Design the upper frame plate of a subsea wire saw, 20 a year. X points to the pipe from an origin on the centre line. On top stand box beams: one 100 wide from x = -365 to 635, two 120 wide from 200 to 1000 at y = ±326. Pad seats 25 thick form a 100° V, its pad faces meeting at x = 648. A 45 mm lifting post stands at (-528, 0), a screw bracket at (321.5, 115 ± 17), and 60 x 20 keeper blocks at (413, ±126). Below are 40 mm posts at (706, ±245), 32 mm studs at (439, ±216), a 45 mm spacer at (-317, 0) and a 20 mm web from x = 340 to 560. Index pins go into a row of four 25 mm holes a side, 90 apart, from (361, ±140) outward at 17°. A shackle eye is wanted near the tail, and two lanyard holes. The clamps' arms swing 2 mm below the plate. A zinc anode protects the frame, whose screws carry the anode's current. Each post pushes sideways with 12.3 kN.

One flat plate can place all these neighbours, so it is profile-cut from 12 mm 6061-T6 and then drilled and recessed. At 20 a year this needs no tooling.

The outline follows the load: two horns pass either side of the pipe, a V with a 10 mm root radius lies between them, and a narrow tail reaches the lifting post. It is 1,609 mm long and 830 mm wide.

The posts and studs sit in recesses 4 mm deep on the underside, so their screws needn't carry shear. Less the post's 0.5 mm chamfer, 12.3 kN / (40 x 3.5) = 88 MPa, which the alloy bears. Beams and pad seats are held by countersunk screws from below; the web and spacer by countersunk screws from above. Six slots under the beams, which stiffen the plate there, take out about 3.6 kg. The edges of the outline and of the slots are rounded to R2, since powder coat runs thin on a sharp edge. The recesses and the screws' seats must be masked: 0.08 mm of powder on each wall would take up more than the recesses' 0.1 mm of play, and the seats pass the anode's current.

The part in build123d (millimetres):

```python
"""Deck."""

import math
from build123d import *

PLATE, EDGE_R = 12, 2
Z_UNDER = 68
POST_L = 353
Z_BASE = Z_UNDER + PLATE
Z_DECK = Z_BASE + POST_L + PLATE
CLEAR = {6: 6.6, 8: 9, 10: 11, 12: 13.5, 16: 17.5, 20: 21}
SUNK_HEAD = {6: 13.44, 8: 17.92, 10: 22.4, 12: 26.88, 16: 33.6}  # ISO 10642
RECESS = 4
RECESS_PLAY = 0.1
CENTRE_X0 = -365
SIDE_X0 = 200
SIDE_Y = 326
CENTRE_SCREWS = [(12, -13), (12, 13), *((x, y) for x in (80, 365, 665, 955) for y in (-30, 30))]
SIDE_SCREWS = [(x, y) for x in (40, 400, 760) for y in (-35, 35)]
CENTRE_SLOTS, SIDE_SLOTS = [(-142, 0, 236, 50), (150, 0, 250, 60)], [(420, SIDE_Y, 310, 80), (780, SIDE_Y + 10, 300, 60)]  # x, y, length, width: they lighten the deck under its beams
REAR_POST_X = -528
REAR_SPACER_X = -317
FRAME_WEB_X = 340
FRAME_WEB_SCREWS = (20, 80, 140, 200)
DECK_EYE = (-371, -92)
EYE_HOLE = 30
V_APEX, V_ANGLE, V_START = 648, 50, 25
PAD_L = 220
PAD_T = 18
SEAT_T = 25
SEAT_SCREWS = (-90, -45, 0, 45, 90)
STROKE, FEED_BACK = 582, 290  # the feed's travel, and how far behind its drawn position the rear stop lies
SCREW_Y = 115
BLOCK_X0 = -59
BLOCK_L = 50
NUT_FLANGE_T = 10
FRONT_STOP_X = BLOCK_X0 + BLOCK_L + NUT_FLANGE_T + STROKE - FEED_BACK
STOP_L = 16
BRACKET_X = FRONT_STOP_X + STOP_L + 2.5
BRACKET_T = 20
BRACKET_BOLTS = (-17, 17)
ARM_PIVOT = (975, -380)
INDEX_ANGLE = 17
INDEX_PITCH = 90
ARM_GAP = 113
Z_CLAMP = Z_DECK - 2 * PLATE - 2 - ARM_GAP / 2
INDEX_HOLES = [(-657 + k * INDEX_PITCH, 50) for k in range(4)]
GUIDE_POSTS = [(-297, 50), (-560, 0)]
GUIDE_POST_D = 40
STUD_D = 32
INDEX_D = 25
PIN_BAR_W = 34
KEEPER, KEEPER_SCREWS, KEEPER_GAP = (60, 20, 30), (-20, 20), 1  # a block beside each pin bar, whose sprung plunger stands over the bar and keeps the pin in
LANYARD_HOLE = 5
LANYARD_S = -15
LANYARD_OFF = 80
V_ROOT = (649, 0, -10)
DECK_TAIL = [(-380, 25, 30), (REAR_POST_X, 0, 36), (-424, -66, -15), (*DECK_EYE, 36), (-319, -70, -15)]
DECK_HORN = [(-20, -115, -60), (215, -362, 30), (640, -452, -60), (760, -355, 60), (995, -365, 50), (1010, -292, 30), (874, -222, -40)]
DOWN = (Align.CENTER, Align.CENTER, Align.MAX)


def polar(r, angle, about=(0, 0)):
    return about[0] + r * math.cos(math.radians(angle)), about[1] + r * math.sin(math.radians(angle))


def both(points):
    """Each point and its image on the other side of the centre line."""
    return [(x, side * y) for side in (-1, 1) for x, y in points]


def on_top(points, z):
    return [Pos(x, y, z) for x, y in points]


def under(points, z):
    return [Pos(x, y, z) * Rot(180, 0, 0) for x, y in points]


def plan(place, points):
    """Where points of a placed piece lie in the plan."""
    return [tuple((place * Pos(*p)).position)[:2] for p in points]


CARRIER = Pos(*ARM_PIVOT, Z_CLAMP) * Rot(0, 0, -INDEX_ANGLE)
SEATS = [Pos(V_APEX, 0) * Rot(0, 0, side * V_ANGLE) * Pos(V_START + PAD_L / 2, side * PAD_T) * Rot(0, 0, 90 - 90 * side) for side in (-1, 1)]
SEAT_XY = [p for seat in SEATS for p in plan(seat, [(x, SEAT_T / 2) for x in SEAT_SCREWS])]
POST_XY, STUD_XY = ([(x, y), (x, -y)] for x, y in plan(CARRIER, GUIDE_POSTS))
INDEX_PIN = CARRIER * Pos(*INDEX_HOLES[0], Z_DECK - Z_CLAMP) * Pos(INDEX_PITCH / 2, 0)  # the one on the -Y side; its own +Y is inboard
KEEPER_Y = PIN_BAR_W / 2 + KEEPER_GAP + KEEPER[1] / 2
KEEPER_XY, LANYARD_XY = both(plan(INDEX_PIN, [(x, KEEPER_Y) for x in KEEPER_SCREWS])), both(plan(INDEX_PIN, [(LANYARD_S, -LANYARD_OFF)]))
BEAM_XY = [(CENTRE_X0 + x, y) for x, y in CENTRE_SCREWS] + both([(SIDE_X0 + x, SIDE_Y + y) for x, y in SIDE_SCREWS])
BRACKET_XY = [(BRACKET_X + BRACKET_T / 2, SCREW_Y + y) for y in BRACKET_BOLTS]
FRAME_WEB_XY = [(FRAME_WEB_X + x, 0) for x in FRAME_WEB_SCREWS]


def outline(circles):
    """The tangents and arcs round a row of circles; one without a radius is a corner."""
    normals = []
    for (x0, y0, r0), (x1, y1, r1) in zip(circles, circles[1:] + circles[:1]):
        normals.append(math.degrees(math.atan2(y1 - y0, x1 - x0) - math.acos((r0 - r1) / math.hypot(x1 - x0, y1 - y0))))
    edges = []
    for k, (x, y, r) in enumerate(circles):
        start, end = normals[k - 1], normals[k]
        sweep = (end - start) % 360 if r > 0 else -((start - end) % 360)
        nx, ny, nr = circles[(k + 1) % len(circles)]
        if r:
            edges.append(Edge.make_three_point_arc(*(polar(r, a, (x, y)) for a in (start, start + sweep / 2, end))))
        edges.append(Edge.make_line(polar(r, end, (x, y)), polar(nr, end, (nx, ny))))
    return edges


def profile(circles, plane=Plane.XY):
    with BuildSketch(plane) as sketch:
        make_face(outline(circles))
    return sketch.sketch


def blended(circles, thick=PLATE):
    """A profile-cut plate, its edges rounded over for the powder coat."""
    levels = extrude(profile(circles), amount=thick).edges().group_by(Axis.Z)
    fillet(levels[0] + levels[-1], EDGE_R)


def mirrored(circles):
    return [(x, -y, r) for x, y, r in reversed(circles)]


def holes(d, points):
    with Locations(*points):
        Hole(d / 2)


def drilled(d, depth, places):
    with Locations(*places):
        Cylinder(d / 2, depth, align=DOWN, mode=Mode.SUBTRACT)


def recesses(d, points, on_the_top):
    drilled(d + RECESS_PLAY, RECESS, on_top(points, PLATE) if on_the_top else under(points, 0))


def countersunk(size, places):
    """For ISO 10642 heads, through one plate."""
    head, bore = SUNK_HEAD[size] / 2, CLEAR[size] / 2
    drilled(CLEAR[size], PLATE, places)
    with Locations(*places):
        Cone(bore, head, head - bore, align=DOWN, mode=Mode.SUBTRACT)


with BuildPart() as deck:
    blended([*DECK_TAIL, *DECK_HORN, V_ROOT, *mirrored(DECK_HORN)])
    with BuildSketch():
        for x, y, length, width in CENTRE_SLOTS + SIDE_SLOTS:
            with Locations(*(both([(x, y)]) if y else [(x, y)])):
                RectangleRounded(length, width, 15)
    extrude(amount=PLATE, mode=Mode.SUBTRACT)
    levels = deck.faces().sort_by(Axis.Z)  # the slots are the only openings yet, and their edges are rounded for the powder coat too
    fillet([edge for face in (levels[0], levels[-1]) for slot in face.inner_wires() for edge in slot.edges()], EDGE_R)
    holes(EYE_HOLE, [DECK_EYE])
    holes(CLEAR[16], [(REAR_POST_X, 0), *POST_XY, *STUD_XY])
    recesses(GUIDE_POST_D, POST_XY, False)
    recesses(STUD_D, STUD_XY, False)
    holes(LANYARD_HOLE, LANYARD_XY)
    holes(CLEAR[10], BRACKET_XY)
    holes(INDEX_D, both(plan(CARRIER, INDEX_HOLES)))
    countersunk(10, under(BEAM_XY + KEEPER_XY, 0))
    countersunk(12, under(SEAT_XY, 0))
    countersunk(10, on_top(FRAME_WEB_XY, PLATE))
    countersunk(12, on_top([(REAR_SPACER_X, 0)], PLATE))

result = deck.part
```
